- Closes the free end of a radiator's header pipe, which carries transformer oil.
- Pipe: steel, 88.9 mm outside, 3.2 mm wall, horizontal, cut square.
- The nearest cooling panel is welded to the pipe with its face 7 mm before the pipe's end, so nothing can reach far back over the outside.
- Pressure: 45 kPa inside at most (35 kPa of gas plus 1.2 m of oil), and 20 kPa of vacuum in deep cold.
- It stands outdoors beside a pavement, in rain and snow at -45 to +40 °C, where people can touch it. The joint must stay oil-tight for decades.
- 1200 are needed a year.

An oil-tight end on a steel pipe is best welded, so the cap is S235, painted with the radiator. With only 7 mm free before the panel, I butt it against the pipe's end instead of sleeving it over.

That calls for a dished cap. Its rim has the pipe's 88.9 mm diameter and a 3 mm wall against 3.2 mm, so one bead from outside joins nearly equal edges. A flat disc would put the bead in the corner, where the disc bends most.

The 18 mm outer radius leads from the rim into a flat end, 20 mm out, and leaves no sharp edge toward passers-by. Even taken as a flat disc clamped at its rim, it sees only 0.75 × 0.045 × (41.45/3)² = 6.4 MPa.

Spinning a round blank over a former suits 1200 a year without a pair of drawing dies.

The part in build123d (millimetres):

```python
"""Header cap."""

from math import acos, sin, tan
from build123d import *

HEADER_D = 88.9
HEADER_CAP_T, HEADER_CAP_H, HEADER_CAP_R = 3, 20, 18


def outline(points):
    """A face through (x, y) or (x, y, corner radius)."""
    if sum(a[0] * b[1] - a[1] * b[0] for a, b in zip(points, [*points[1:], points[0]])) < 0:
        points = points[::-1]
    corners = []
    for k, point in enumerate(points):
        here = Vector(*point[:2])
        if len(point) < 3 or not point[2]:
            corners.append([here])
            continue
        a, b = ((Vector(*points[n % len(points)][:2]) - here).normalized() for n in (k - 1, k + 1))
        half, r = acos(a.dot(b)) / 2, point[2]
        corners.append([here + a * (r / tan(half)), here + (a + b).normalized() * (r / sin(half) - r), here + b * (r / tan(half))])
    edges = []
    for corner, following in zip(corners, [*corners[1:], corners[0]]):
        if len(corner) == 3:
            edges.append(Edge.make_three_point_arc(*corner))
        if (following[0] - corner[-1]).length > 1e-6:
            edges.append(Edge.make_line(corner[-1], following[0]))
    return Face(Wire(edges))


def turned(profile):
    """A round piece about z from its half section (r, z)."""
    with BuildPart() as piece:
        with BuildSketch(Plane.XZ):
            add(outline(profile))
        revolve(axis=Axis.Z)
    return piece.part


r, t, h, knuckle = HEADER_D / 2, HEADER_CAP_T, HEADER_CAP_H, HEADER_CAP_R

result = turned([(r - t, 0), (r, 0), (r, h, knuckle), (0, h), (0, h - t), (r - t, h - t, knuckle - t)])
```
